A window cleaning robot turns each wiping pad through this gear, which takes 1.3 N m in normal work and 2 N m at the peak, either way, at about 70 rpm in grease. On its axis, with z from the glass, it runs in two 15 × 24 × 5 bearings at z 21 to 26 and 38.8 to 43.8, inside a bay of radius 26.3, and is driven 4.8:1 by a 10-tooth pinion of module 1, 20° and profile shift 0.4, whose axis is 29.52 mm away and whose teeth are free from z 23.6 to 33. The pad's wheel pushes up from below with a hexagonal socket 11.15 across flats, z 12 to 18.4, and is held by an M4 screw from the same side; it can load the gear with 33 N along the axis, 49 mm out, and 200,000 gears are needed a year.

The ratio asks for 48 teeth, which at module 1 give a pitch radius of 24 mm. At 2 N m the teeth carry 83 N. With a face of 8 mm that is 83 / (8 × 1 × 0.4) = 26 MPa at the root, which acetal bears for short peaks, and it runs well in grease.

Gear, shaft and drive hexagon are one moulding, so no joint between them can work loose. The journals are 0.08 mm oversize for a press fit, and a shoulder of 17.5 mm between them spaces the bearings.

Thick plastic would sink and pull the teeth out of round. So the rim is dished to a 2.4 mm web, and the hub is bored 11 mm from above, leaving about 2 mm of wall at the upper journal.

The hexagon is 11 mm across flats with 0.8 mm corner radii. A hole of 5.6 mm in its end takes a brass M4 insert, because the wheel's screw may be undone often.

CAD program (CadQuery, mm):

```python
"""Output gear. A dished rim on a hub with two journals, the wheel's hexagon and the insert's hole."""

import math
import cadquery as cq

DRAFT = 0.6
WALL = 2
BASE_Z = 19
FLOOR_Z = BASE_Z + WALL
PRESSURE = 20
BACKLASH = 0.1
GEAR_MODULE = 1
GEAR_TEETH = 48
GEAR_Z, GEAR_FACE, GEAR_RIM_R, GEAR_WEB = 28.3, 8, 20.3, 2.4
HUB_BEARING = (15, 24, 5)  # 6802 2RS: its rubber seals keep the wet air out of the gearbox
UPPER_BEARING_Z = 38.8
HUB_SHOULDER_D, HUB_BORE_D, HEX_AF, INSERT_HOLE_D, INSERT_L = 17.5, 11, 11, 5.6, 8  # the hole of an M4 insert 6.3 across
SEAT_PRESS = 0.08
WHEEL_Z = 12
WHEEL_HUB_Z = 18.4
HEX_CORNER_R = 0.8
HEX_CHAMFER = 0.4


def tan(degrees):
    return math.tan(math.radians(degrees))


def polar(r, degrees):
    return r * math.cos(math.radians(degrees)), r * math.sin(math.radians(degrees))


def turned(profile):
    """Revolves a profile of (radius, z) corners about Z."""
    return cq.Workplane("XZ").polyline(profile).close().revolve(360, (0, 0), (0, 1))


def hole(d, mouth, floor, draft=0.0):
    """The tool for a hole that is d across at its mouth."""
    return turned([(0, mouth), (d / 2, mouth), (d / 2 - abs(floor - mouth) * tan(draft), floor), (0, floor)])


HUB_TOP_Z = UPPER_BEARING_Z + HUB_BEARING[2]


def gear_outline(plane, module, teeth, thinning=BACKLASH):
    """Involute teeth, one of them centred on +X."""
    pitch_r = module * teeth / 2
    base_r, thick = pitch_r * math.cos(math.radians(PRESSURE)), module * math.pi / 2 - thinning

    def involute(r):
        a = math.acos(min(base_r / r, 1))
        return math.degrees(math.tan(a) - a)

    def half(r):
        return math.degrees(thick / pitch_r / 2) + involute(pitch_r) - involute(r)

    root_r, tip_r = pitch_r - 1.25 * module, pitch_r + module
    radii = (root_r, (root_r + tip_r) / 2, tip_r)
    step = 360 / teeth
    outline = plane.moveTo(*polar(root_r, -half(root_r)))
    for k in range(teeth):
        rising = [polar(r, k * step - half(r)) for r in radii]
        falling = [polar(r, k * step + half(r)) for r in radii[::-1]]
        if k:
            outline = outline.lineTo(*rising[0])
        outline = outline.threePointArc(*rising[1:]).lineTo(*falling[0]).threePointArc(*falling[1:])
    return outline.close()


HUB_FLOOR_Z = WHEEL_Z + INSERT_L + 3.5

journal, shoulder, hex_top, lower_z = (HUB_BEARING[0] + SEAT_PRESS) / 2, HUB_SHOULDER_D / 2, WHEEL_HUB_Z + 0.6, FLOOR_Z + HUB_BEARING[2]

gear = gear_outline(cq.Workplane("XY", origin=(0, 0, GEAR_Z - GEAR_FACE / 2)), GEAR_MODULE, GEAR_TEETH).extrude(GEAR_FACE)
for s in (-1, 1):
    gear = gear.cut(hole(2 * GEAR_RIM_R, GEAR_Z + s * GEAR_FACE / 2, GEAR_Z + s * GEAR_WEB / 2, 3))

hub = turned([(0, hex_top), (journal - 0.8, hex_top), (journal, FLOOR_Z), (journal, lower_z), (shoulder, lower_z), (shoulder + 0.12, GEAR_Z), (shoulder, UPPER_BEARING_Z),
              (journal, UPPER_BEARING_Z), (journal, HUB_TOP_Z - 0.7), (journal - 0.4, HUB_TOP_Z), (0, HUB_TOP_Z)])

# a corner of the hexagon points along +X
hexagon = cq.Sketch().regularPolygon(HEX_AF / 2 / math.cos(math.radians(30)), 6, angle=30).vertices().fillet(HEX_CORNER_R)
wheel_seat = (
    cq.Workplane("XY", origin=(0, 0, hex_top))
    .placeSketch(hexagon)
    .extrude(WHEEL_Z - hex_top, taper=DRAFT)
    .faces("<Z")
    .edges()
    .chamfer(HEX_CHAMFER)
)

result = (
    gear.union(hub)
    .union(wheel_seat)
    .cut(hole(HUB_BORE_D, HUB_TOP_Z, HUB_FLOOR_Z, DRAFT))
    .cut(hole(INSERT_HOLE_D, WHEEL_Z, WHEEL_Z + INSERT_L + 1.5, 0.55))
)
```
